Datum: rail surface z = 0, front face x = 0.

- Slides 102 mm along two rails, 39 mm apart, and clamps work with 19 kN at up to 32 mm height, without tipping.
- A hook on the nut below drives it. The hook is 34 mm wide, its top at z = 16, its back at x = 70; its front slopes 35° from upright through x = 38, z = 7, overhanging forwards.
- Between them sits a half-ball, radius 8, centred on that point with its flat on the slope. It delivers 20.5 kN forwards and 10.2 kN down, and must be able to tilt.
- On opening, the hook's back draws the jaw along; that play must be adjustable.
- The nut's upper face is at z = −10.
- Fully open, the rails end at x = 114.
- Front plate 100 × 32 mm: two M6 screws at y = ±32, z = 16.5, reaching 11.5 mm in.
- 3,000 a year.

Tipping sets the length. Work at the top edge gives 19 × 32 = 608 N m about the rear edge. With the jaw 95 mm long, the half-ball is 57 mm ahead of that edge and holds with 20.5 × 7 + 10.2 × 57 = 725 N m.

It is cast in ductile iron with a cored room for the hook, 40 mm wide and 20 mm high, under a 9.5 mm roof. Two further pockets save weight. A tongue, 38.9 mm wide and 6 mm deep, guides it between the rails with 0.1 mm play. The hook's room splits it into a front and a rear length, which keeps the guide long.

The half-ball's seat opens 28° below level, towards the rear. Along that line a 16 mm ball mill passes through the open underside, just ahead of the rear tongue. The rear wall is 14 mm thick and tapped M8 for a set screw that meets the hook's back. Threads for the plate are in both end faces.

The part in CadQuery (millimetres):

```python
"""Movable jaw."""

from math import cos, radians, tan
import cadquery as cq

STOCK = 3  # on the machined faces of the castings
RAIL_GAP = 39
JAW_W = 97
JAW_H = 29.5
MOVABLE_L = 95
JAW_EDGE = 0.5
PLATE_HOLE_Y = 32
PLATE_HOLE_Z = 16.5
PLATE_THREAD = 13
PLATE_DRILL = 17
TONGUE_H, SLIDE_PLAY = 6, 0.1  # a tongue before the hollow and one behind it guide the jaw
HOLLOW_W, HOLLOW_END, HOLLOW_H = 40, 81, 20
POCKET_X, POCKET_L, POCKET_Y, POCKET_W = 47.5, 52, 33.5, 17  # lightening pockets
ADJUSTER_Z = 9
SEGMENT_D, SEGMENT_X, SEGMENT_Z, SEGMENT_PROUD = 16, 38, 7, 2.5
WEDGE, SEAT_TILT = 35, 28  # the hook leans from upright, and pulls down with half its push; the segment's seat opens down and back
HOOK_END = 70
SLOPE_TOP = 13.5


def slope_x(z, ahead=0):
    """Where the hook's slope lies at height z, or a plane that far ahead of it."""
    return SEGMENT_X + (SEGMENT_Z - z) * tan(radians(WEDGE)) - ahead / cos(radians(WEDGE))


def hook_front(low, high, ahead=0):
    """(x, z) down the nose and slope of the hook, or of a wall that far ahead of it."""
    nose = slope_x(SLOPE_TOP, ahead)
    return [(nose, high), (nose, SLOPE_TOP), (slope_x(low, ahead), low)]


def tapped(d, pitch, thread, drilled):
    """A blind tapped hole from the origin down, with its drill point."""
    core = round(d - pitch + 0.01, 1) / 2
    return (
        cq.Workplane("XZ")
        .polyline([(0, 0), (0, -drilled - core * tan(radians(20))), (core, -drilled), (core, -thread), (d / 2, -thread), (d / 2, 0)])
        .close()
        .revolve(360, (0, 0, 0), (0, 1, 0))
    )


def jaw_block(length):
    return (
        cq.Workplane("XY")
        .box(length, JAW_W, JAW_H, centered=(False, True, False))
        .edges("|Z or >Z")
        .chamfer(JAW_EDGE)
    )


def plate_holes(length):
    """On both end faces of a jaw, with z out of the face."""
    return [cq.Location((x, y, PLATE_HOLE_Z), (0, turn, 0)) for x, turn in ((0, -90), (length, 90)) for y in (PLATE_HOLE_Y, -PLATE_HOLE_Y)]


def jaw_hollow():
    """The cored room for the hook, with its sloping front wall."""
    low = -TONGUE_H - STOCK
    return (
        cq.Workplane("XZ")
        .polyline([*hook_front(0, HOLLOW_H, SEGMENT_PROUD), (slope_x(0, SEGMENT_PROUD), low), (HOLLOW_END + 1, low), (HOLLOW_END, HOLLOW_H)])
        .close()
        .extrude(HOLLOW_W / 2, both=True)
        .edges("not <Z")
        .fillet(3)
    )


def jaw_pockets():
    outline = (
        cq.Sketch()
        .push([(POCKET_X, POCKET_Y), (POCKET_X, -POCKET_Y)])
        .rect(POCKET_L, POCKET_W)
        .reset()
        .vertices()
        .fillet(5)
    )
    return (
        cq.Workplane("XY", origin=(0, 0, -STOCK))
        .placeSketch(outline)
        .extrude(STOCK + HOLLOW_H, taper=2)
        .edges(">Z")
        .fillet(3)
    )


plate_hole = tapped(6, 1, PLATE_THREAD, PLATE_DRILL)
tongue = cq.Workplane("XY", origin=(0, 0, -TONGUE_H)).box(
    MOVABLE_L, RAIL_GAP - SLIDE_PLAY, TONGUE_H, centered=(False, True, False)
)
jaw = jaw_block(MOVABLE_L).union(tongue).cut(jaw_hollow()).cut(jaw_pockets())

# seat of the segment
seat = cq.Workplane(cq.Plane(cq.Location((SEGMENT_X, 0, SEGMENT_Z), (0, 90 + SEAT_TILT, 0))))
jaw = jaw.cut(seat.sphere(SEGMENT_D / 2)).cut(seat.circle(SEGMENT_D / 2).extrude(SEGMENT_D))

for location in plate_holes(MOVABLE_L):
    jaw = jaw.cut(cq.Workplane(obj=plate_hole.val().moved(location)))

# M8
adjuster_hole = cq.Workplane("YZ", origin=(HOOK_END, 0, ADJUSTER_Z)).circle(4).extrude(MOVABLE_L - HOOK_END)
result = jaw.cut(adjuster_hole)
```
